The bank unit's oil tank needs a top; 40 a year. The tank is welded from 3 mm mild steel, 765 (x) by 770 (y) outside. Datum: its centre, y to the rear.

Fittings on top:
- return filter at (-212, 315) and filler at (238, 320): bodies 64 mm, each with two M8 screws 48 mm either side along x
- level switch, M20 × 1.5, at (118, 330)
- drain union, M16 × 1.5, at (348, 120)

A fitter must get an arm in to clean the tank, through an opening with a bolted, gasketed cover. A hose reel hangs above: 650 mm across, axis along x at y = -20, 372 mm over the lid, from x = -310 to 315. The tank is vented. It stands outdoors and must not leak when the unit is rolled about.

The lid is welded on, so it is mild steel S235 like the tank. At 775 × 780 mm it stands out 5 mm all round, a ledge for the fillet weld.

The reel decides where the cleaning hole goes. Under its axis only 47 mm is free, but toward the front its curve rises. So the hole, 340 × 150 mm with 30 mm corners, is centred at y = -265, where about 95 mm is free over its rear edge and more in front.

Ten M6 threads surround it, 12.5 mm from its edge, in the middle of a gasket's land. The plate is 5 mm thick, which gives them five turns; 3 mm would give three. Level switch and drain union screw into tapped holes too. Filter and filler drop into 66 mm holes with 9 mm holes beside them. Under these, four M8 nuts are welded to the lid before it goes on the tank, for nobody can hold a nut there later. The weld runs all round each nut, or oil would creep between nut and lid into the 9 mm hole. The M6 and M8 threads open into the tank, where no gasket seals them, so their screws are set in thread sealant.

It is laser-cut, tapped, and its edges are brushed round for hands and paint.

The part in build123d (millimetres):

```python
"""Tank lid."""

from functools import cache
from build123d import *

CLEAR = {3: 3.4, 4: 4.5, 6: 6.6, 8: 9, 10: 11, 12: 13.5, 14: 15.5, 16: 17}
BRANCH_PORT = (16, 1.5)
GLAND_PORT = (20, 1.5)
TANK_X = (680, 1445)
TANK_Y = (135, 905)
TANK_LID_T = 5
FILTER_AT = (850, 835)
FILLER_AT = (1300, 840)
LEVEL_AT = (1180, 850)
HATCH_AT, HATCH, HATCH_LAP, LEAK_OIL_AT = (1062, 255), (340, 150), 25, (1410, 640)  # the tank's cleaning hole; where the case drains come home
CUT = Mode.SUBTRACT


def pierce(d, spots):
    """Round holes in the open sketch."""
    with Locations(*spots):
        Circle(d / 2, mode=CUT)


TANK_MID = (sum(TANK_X) / 2, sum(TANK_Y) / 2)
TANK_L, TANK_W = TANK_X[1] - TANK_X[0], TANK_Y[1] - TANK_Y[0]
TOP_FITTING_BOLTS = [(-48, 0), (48, 0)]
HATCH_SCREWS = [(x * (HATCH[0] + HATCH_LAP) / 6, y * (HATCH[1] + HATCH_LAP) / 2) for x in (-3, -1, 1, 3) for y in (-1, 0, 1) if y or abs(x) == 3]


def on_tank(spot):
    return spot[0] - TANK_MID[0], spot[1] - TANK_MID[1]


@cache
def make_tank_lid():
    with BuildPart() as cover:
        with BuildSketch():
            RectangleRounded(TANK_L + 10, TANK_W + 10, 10)
            for spot in (FILTER_AT, FILLER_AT):
                with Locations(on_tank(spot)):
                    Circle(33, mode=CUT)
                    pierce(CLEAR[8], TOP_FITTING_BOLTS)
            pierce(GLAND_PORT[0], [on_tank(LEVEL_AT)])
            pierce(BRANCH_PORT[0], [on_tank(LEAK_OIL_AT)])
            with Locations(on_tank(HATCH_AT)):
                RectangleRounded(*HATCH, 30, mode=CUT)
                pierce(6, HATCH_SCREWS)
        extrude(amount=TANK_LID_T)
    return cover.part


result = make_tank_lid()
```
